Design the turning plate of a rotary drive: 7.3 N m peak, 450 N axial and 550 N radial at its tool face, which is the datum. Tools use four M6 with 9 mm sleeves on a 38 circle. A 10 mm hose passes through the centre. Round the rim sits a 9 mm thick ring, bored 64.4 for 7.55 mm and 52.08 behind, held by a spiral ring for a 52 shaft. An M3 lock screw with a 7.95 mm head keys it, on a 59 circle at 25° or 67°. Two bearings, 45 bore and 7 wide with 4 between them, start 13 back; an M42x1 nut, 5.5 long, draws them together. A gear sits 39 back: 21 bore, 3 mm web, four M4 at 45° and a 4 mm dowel at 0° on a 30 circle. A fixed 16 mm tube enters the rear end, reaching to 40 back. Yearly need: 1,000.

All the fits are round and share one axis, so the plate is turned from 6061-T6 bar, then drilled and milled from both faces and anodised. The outside steps down toward the rear, from 64 to 52, 49, 45, 42 and 21 mm, so ring, bearings, nut and gear all slide on from behind.

The 49 mm shoulder stops the front inner ring. The journal ends 0.7 mm short of the rear bearing's back face, so the nut presses on the ring and not on the journal. A relief groove lets the M42 thread finish cleanly.

The bore is 12 mm, which gives a 10 mm hose 1 mm all round. It widens to 17 at the rear and clears the fixed tube by 0.5 mm. Both lock-screw seats break through the rim, so the screw's head can reach into the ring. At the gear, the dowel takes at most (7.3 + 0.3) / 0.015 = 507 N, drag included, even without friction under the screws.

The model, in OpenSCAD:

```openscad
// Output plate.

$fn = 192;
EPS = 0.01;

PITCH = [[2.5, 0.45], [3, 0.5], [4, 0.7], [5, 0.8], [6, 1], [8, 1.25]];
TAP_DRILL = [[2.5, 2.05], [3, 2.5], [4, 3.3], [5, 4.2], [6, 5], [8, 6.8]];
REAM_STOCK = 0.2;
REAM_RUNOUT = 0.8;
EDGE = 0.5;  // outside bevels
LEAD = 0.3;  // lead-in of small seats
SEAT_GRIP = 0.006;
LIGHT_PRESS = 0.02;  // on diameter: grip on the gear's dowel
PIN_PLAY = 0.02;     // on diameter: play of the spigot in the gear
SLEEVE = [9, 2.1];   // diameter, depth
DOWEL_D = 4;
GUIDE_D = 16;
FACE_X = 13;
PLATE_D = 64;
RIM_T = 7.5;
NECK_D = 52;
NECK_END = 11.5;
ABUT_D = 49;
BORE_D = 12;
MOUTH_D = 13;
MOUTH_DEPTH = 8.5;
RECESS_D = 19;
RECESS_DEPTH = 3.4;
TOOL_CIRCLE = 38;
TOOL_M = 6;
TOOL_DEPTH = 12;
RING_T = 9;
NOTCHES = 30;
NOTCH_CIRCLE = 59;
NOTCH_D = 8;
NOTCH_DEPTH = 3;
NOTCH_STEP = 360 / NOTCHES;
LOCK_ANGLE = 25;
LOCK_SEATS = [LOCK_ANGLE, LOCK_ANGLE + 3.5 * NOTCH_STEP];  // the second seat halves the ring's step
LOCK_M = 3;
CLIP_GROOVE_D = 50.6;
CLIP_GROOVE_W = 0.9;
MAIN = [45, 58, 7];  // bearing 6809: bore, outside, width
SPACER_L = 4;
BEARINGS_X = -2 * MAIN[2] - SPACER_L;
RETAINER_T = 7;
NUT_M = 42;
JOURNAL_SHORT = 0.7;
NUT_RELIEF_D = 40.5;
NUT_RELIEF_L = 1.6;
SPIGOT_D = 21;
SPIGOT_L = 4;
WHEEL_CIRCLE = 30;
WHEEL_SCREW_DEPTH = 10.2;
KEY_IN = 7;

function polar(r, angle) = [r * cos(angle), r * sin(angle)];

RETAINER_X = BEARINGS_X - RETAINER_T;
PINION_X = RETAINER_X - 0.5;
WHEEL_X = PINION_X - 0.5;

function circle_of(d, count, start = 0) =
    [for (k = [0 : count - 1]) polar(d / 2, start + 360 * k / count)];

WHEEL_SCREWS = circle_of(WHEEL_CIRCLE, 4, 45);
KEY_AT = [WHEEL_CIRCLE / 2, 0];

module from_front(z, places) {
    for (p = places) translate([p[0], p[1], z]) children();
}

module from_rear(z, places) {
    for (p = places) translate([p[0], p[1], z]) rotate([180, 0, 0]) children();
}

// Flat-bottomed hole, from the origin along -Z, with a lead-in.
module bore(d, depth, lead = 0) {
    translate([0, 0, -depth]) cylinder(d = d, h = depth + EPS);
    if (lead > 0)
        translate([0, 0, -lead])
            cylinder(r1 = d / 2, r2 = d / 2 + lead + EPS, h = lead + EPS);
}

function tap_drill_depth(m, depth) = depth + 2.5 * lookup(m, PITCH);

// Blind tapped hole: the thread, and the core hole that runs on under it.
module tapped(m, depth) {
    bore(m, depth);
    bore(lookup(m, TAP_DRILL), tap_drill_depth(m, depth));
}

// Blind reamed hole, with the drilled room for the reamer's lead.
module reamed(d, depth) {
    bore(d, depth, LEAD);
    bore(d - REAM_STOCK, depth + REAM_RUNOUT);
}

// Half section. Both lists are [diameter, z] from front to rear.
module section(outside, inside) {
    back = [for (i = [len(inside) - 1 : -1 : 0]) inside[i]];
    polygon([for (p = concat(outside, back)) [p[0] / 2, p[1]]]);
}

// Groove in the half section, from z towards the rear, down to diameter d.
module groove(z, d, width) {
    translate([d / 2, z - width]) square([(NECK_D - d) / 2 + 1, width]);
}

JOURNAL_END = FACE_X - BEARINGS_X - JOURNAL_SHORT;
HUB_END = FACE_X - WHEEL_X;
JOURNAL_D = MAIN[0] + SEAT_GRIP;
GUIDE_ROOM_D = GUIDE_D + 1;
PLATE_OUTSIDE = [
    [PLATE_D - 2 * LEAD, 0], [PLATE_D, -LEAD], [PLATE_D, -RIM_T],
    [NECK_D, -RIM_T], [NECK_D, -NECK_END + LEAD], [NECK_D - 2 * LEAD, -NECK_END],
    [ABUT_D, -NECK_END], [ABUT_D, -FACE_X],
    [JOURNAL_D, -FACE_X], [JOURNAL_D, -JOURNAL_END + EDGE], [JOURNAL_D - 2 * EDGE, -JOURNAL_END],
    [NUT_M, -JOURNAL_END], [NUT_M, -HUB_END + EDGE], [NUT_M - 2 * EDGE, -HUB_END],
    [SPIGOT_D - PIN_PLAY, -HUB_END], [SPIGOT_D - PIN_PLAY, -HUB_END - SPIGOT_L + EDGE],
    [SPIGOT_D - PIN_PLAY - 2 * EDGE, -HUB_END - SPIGOT_L]
];
PLATE_INSIDE = [
    [RECESS_D + 2 * LEAD, 0], [RECESS_D, -LEAD], [RECESS_D, -RECESS_DEPTH],
    [MOUTH_D + 2 * LEAD, -RECESS_DEPTH], [MOUTH_D, -RECESS_DEPTH - LEAD], [MOUTH_D, -MOUTH_DEPTH],
    [BORE_D, -MOUTH_DEPTH - EDGE], [BORE_D, -HUB_END + GUIDE_ROOM_D - BORE_D],
    [GUIDE_ROOM_D, -HUB_END], [GUIDE_ROOM_D, -HUB_END - SPIGOT_L + LEAD],
    [GUIDE_ROOM_D + 2 * LEAD, -HUB_END - SPIGOT_L]
];
TOOL_HOLES = circle_of(TOOL_CIRCLE, 4);
LOCK_HOLES = [for (a = LOCK_SEATS) polar(NOTCH_CIRCLE / 2, a)];

difference() {
    rotate_extrude() difference() {
        section(PLATE_OUTSIDE, PLATE_INSIDE);
        groove(-RING_T, CLIP_GROOVE_D, CLIP_GROOVE_W);
        groove(-JOURNAL_END, NUT_RELIEF_D, NUT_RELIEF_L);
    }
    from_front(0, TOOL_HOLES) {
        bore(SLEEVE[0], SLEEVE[1], LEAD);
        tapped(TOOL_M, TOOL_DEPTH);
    }
    from_front(0, LOCK_HOLES) {
        bore(NOTCH_D, NOTCH_DEPTH);
        bore(LOCK_M, RIM_T + EPS);
    }
    from_rear(-HUB_END, WHEEL_SCREWS) tapped(4, WHEEL_SCREW_DEPTH);
    from_rear(-HUB_END, [KEY_AT]) reamed(DOWEL_D - LIGHT_PRESS, KEY_IN);
}
```
